To level a bench balance that weighs 48 N, the user turns two of these by hand, often in wet gloves, one under each front corner; each must raise or lower its corner by 1.3 mm on an M6 x 1 stud. The stud's hexagon head, 10 mm across flats, lies from 2.5 to 6.5 mm above the bench with its shank upward and must turn with the part, while the housing's underside is 11 mm above the bench at the middle setting and its side edge passes about 20 mm from the stud's axis. Someone leaning on a front corner of the pan puts about 200 N on one of them, water and 70% ethanol run round it, and 8,000 a year are needed.

Fingers must find the wheel under the housing, so it is 40 mm across and reaches the housing's edge. At 9 mm high it leaves 2 mm above it, more than the 1.3 mm needed. It is injection-moulded in ABS round the stud's head, so the hexagon carries the torque.

Only the hub touches the bench: it is 15.6 mm across and stands 1 mm lower than the rim. Its friction then acts at about 5 mm and the hand at 20 mm. With a third of the weight and a friction of 0.3, that is 16 x 0.3 x 5.2 / 20 = 1.2 N at the rim, plus the thread's share. A lean presses the hub with 200 / 191 mm² = 1 MPa, which ABS bears easily.

The web is 2.5 mm thick and the rim 3 mm, with 2.5 mm under the stud's head, so the walls cool evenly. Fifty-four grooves, 0.5 mm deep, give wet gloves a hold; they run along the mould's opening direction and need no slide.

The model, in CadQuery:

```python
"""Levelling wheel."""

from math import radians, tan
import cadquery as cq

WHEEL_D = 40
WHEEL_H = 9
WHEEL_RIBS = 54
STUD_D = 6
STUD_L = 20
STUD_Z = 6.5


def lean(height, angle):
    return height * tan(radians(angle))


def turned(*points):
    """A solid of revolution about z, from (radius, z) points."""
    return cq.Workplane("XZ").polyline(points).close().revolve(360, (0, 0, 0), (0, 1, 0))


def make_stud():
    return (
        cq.Workplane("XY", origin=(0, 0, STUD_Z))
        .polygon(6, 2 * 5 / cq.Vector(1, tan(radians(30)), 0).Length * (1 + tan(radians(30)) ** 2))
        .extrude(-4)
        .circle(STUD_D / 2)
        .extrude(STUD_L)
    )


r = WHEEL_D / 2
wheel = turned(
    (0, 0), (7.8, 0), (8, 6.5), (r - 3.2, 6.5), (r - 3, 1), (r, 1), (r - 0.15, WHEEL_H), (0, WHEEL_H)
)
groove = turned((0, 0), (1.4 / 2, 0), (1.4 / 2 + lean(WHEEL_H, 0.7), WHEEL_H), (0, WHEEL_H)).val()
grooves = (
    cq.Workplane("XY")
    .polarArray(r + 0.15, 0, 360, WHEEL_RIBS)
    .eachpoint(lambda loc: groove.moved(loc))
)

result = wheel.cut(grooves).cut(make_stud())
```
